Please design the body that holds a plug-in relay and its eleven spring contacts on a circuit board. Datum: board top, relay axis; front is -90°.

- Relay: 2.36 mm pins on a 19.05 mm circle, the first at -73.6°. Post 8 x 15 mm; its key, at -90°, needs a 2.5 mm slot reaching 5.5 mm out. The case must clear barriers 15 mm high.
- Contacts, about each pin's axis: band 5.4 mm wide at heights 3.9 to 7.4, back 3.1 mm outward, spread leaves 2.2 mm inward, lips up to 14.3. A 3 mm wide tail steps outward below 3.5, to a 30 mm circle.
- Board: 1.6 mm thick, with four free 2.6 mm holes on a 12.4 mm circle at -122.7°, -57.3°, 40.9° and 139.1°.
- Neighbours leave a 30 mm circle above the board.
- Loads: 80 N pushed down on the face; up to 2 N m of rocking on the post. The contacts are soldered to the board and take the pull on the pins.
- 250 V between contacts; 20,000 a year.

The post's length sets the face at 15.3 mm, which clears both the board and the barriers by 0.3 mm.

Flame-retardant PBT with 30% glass insulates, moulds thin walls and can be heat-staked. The mould parts at the body's lower edge, 2.2 mm above the board. Chambers, bore and pegs draw downward and the mouths upward, with 0.5° of draft.

Contacts enter from below, so a mouth can be 4.7 mm wide over a 6.7 mm chamber. The chamber's sides run parallel to its neighbours', which keeps 0.8 mm of wall. A notch clears each tail's step.

Ten feet and four bosses take the push. Four 2.4 mm pegs pass through the board into 4.2 mm staked heads. At 2 N m of rocking the worst peg carries about 57 N, or 13 MPa. The bore is 8.2 mm for the 8 mm post. An outside groove marks the key; a shallow ring surrounds the bore.

CAD program (CadQuery, mm):

```python
"""Receptacle."""

import math

import cadquery as cq

DRAFT = 0.5
BOARD_T = 1.6
PINS = 11
PIN_CIRCLE = 19.05
BORE_D, KEY_W, KEY_REACH, KEY_ANGLE = 8.2, 2.5, 5.5, -90
PIN_1_ANGLE = KEY_ANGLE + 180 / PINS
BODY_D, BODY_Z, RIM_R = 29, 2.2, 0.4
FACE_Z = 15.3                            # the seated relay's case clears the barriers, and its post the board
GROOVE_D, GROOVE_DEPTH = 3.1, 1.4
RING_D, RING_DEPTH = 11.4, 0.15
CAVITY_D, CAVITY_X = 4.5, -0.1           # round inner end, from the pin's axis with x outward
CAVITY_W, CAVITY_REACH, CAVITY_R = 4.7, 2.7, 0.2
CHAMBER_W, CHAMBER_REACH, CHAMBER_R, CHAMBER_Z = 6.7, 3.3, 1.4, 10.5    # the contact enters from below
NOTCH_W, NOTCH_REACH, NOTCH_H = 3.3, 3.9, 1.4                            # clears the tail's step
FOOT_D, FOOT_CIRCLE = 1.8, 25.6          # stand-offs pass the push on the relay into the board
PEG_D = 2.4
PEG_BOSS_D = 3.2
PEG_CIRCLE, PEG_WEBS = 12.4, (-4, -1, 1, 4)       # under these webs, counted from the key
PEG_L, STAKE_D, STAKE_H = 5.3, 4.2, 1.2           # length as moulded, and the head formed from it
PEG_ANGLES = [math.radians(KEY_ANGLE + web * 360 / PINS) for web in PEG_WEBS]
PEG_POINTS = [(PEG_CIRCLE / 2 * math.cos(a), PEG_CIRCLE / 2 * math.sin(a)) for a in PEG_ANGLES]


def d_section(width, reach, radius):
    # the sides run from the outer corners tangent to the round nose
    nose_r = CAVITY_D / 2
    dx, dy = reach - CAVITY_X, width / 2
    angle = math.atan2(dy, dx) + math.acos(nose_r / math.hypot(dx, dy))
    x, y = CAVITY_X + nose_r * math.cos(angle), nose_r * math.sin(angle)
    return (
        cq.Sketch()
        .segment((reach, -width / 2), (reach, width / 2))
        .segment((reach, width / 2), (x, y))
        .arc((x, y), (CAVITY_X - nose_r, 0.0), (x, -y))
        .segment((x, -y), (reach, -width / 2))
        .assemble()
        .vertices(">X")
        .fillet(radius)
    )


staked = True

mouth, chamber = d_section(CAVITY_W, CAVITY_REACH, CAVITY_R), d_section(CHAMBER_W, CHAMBER_REACH, CHAMBER_R)
base = cq.Workplane("XY", origin=(0, 0, BODY_Z))
face = cq.Workplane("XY", origin=(0, 0, FACE_Z))

cavity = (
    face.placeSketch(mouth).extrude(CHAMBER_Z - FACE_Z, taper=DRAFT)
    .union(base.placeSketch(chamber).extrude(CHAMBER_Z - BODY_Z, taper=DRAFT))
    .union(base.box(NOTCH_REACH, NOTCH_W, NOTCH_H, centered=(False, True, False)))
)

outline = (
    cq.Sketch()
    .circle(BODY_D / 2)
    .push([(0, -((BODY_D + GROOVE_D) / 2 - GROOVE_DEPTH))])    # groove in line with the key
    .circle(GROOVE_D / 2, mode="s")
    .reset()
    .clean()
    .vertices("<Y")
    .fillet(2 * RIM_R)
)
body = (
    base.placeSketch(outline)
    .extrude(FACE_Z - BODY_Z, taper=2 * DRAFT)
    .faces(">Z").edges().fillet(RIM_R)
)

# stand-offs
body = body.union(
    base.polarArray(FOOT_CIRCLE / 2, KEY_ANGLE + 360 / PINS, 360 - 2 * 360 / PINS, PINS - 1)
    .circle(FOOT_D / 2)
    .extrude(-BODY_Z, taper=DRAFT)
)
body = body.union(base.pushPoints(PEG_POINTS).circle(PEG_BOSS_D / 2).extrude(-BODY_Z, taper=DRAFT))

# pegs
body = body.union(
    cq.Workplane("XY")
    .pushPoints(PEG_POINTS)
    .circle(PEG_D / 2)
    .extrude(-(BOARD_T if staked else PEG_L), taper=DRAFT)
)
if staked:
    body = body.union(
        cq.Workplane("XY", origin=(0, 0, -BOARD_T))
        .pushPoints(PEG_POINTS)
        .circle(STAKE_D / 2)
        .extrude(-STAKE_H)
    )
    body = body.faces("<Z").edges().fillet(STAKE_H / 2)

# bore and keyway
keyway = cq.Sketch().rect(KEY_W, KEY_REACH).vertices().fillet(RIM_R)
body = body.cut(face.circle(BORE_D / 2).extrude(BODY_Z - FACE_Z, taper=-DRAFT))
body = body.cut(
    cq.Workplane("XY", origin=(0, -KEY_REACH / 2, FACE_Z))
    .placeSketch(keyway)
    .extrude(BODY_Z - FACE_Z, taper=-DRAFT)
)

# shallow ring round the bore
body = body.cut(face.circle(RING_D / 2).extrude(-RING_DEPTH))

body = body.cut(
    cq.Workplane("XY")
    .polarArray(PIN_CIRCLE / 2, PIN_1_ANGLE, 360, PINS)
    .eachpoint(lambda loc: cavity.val().moved(loc))
)

result = body
```
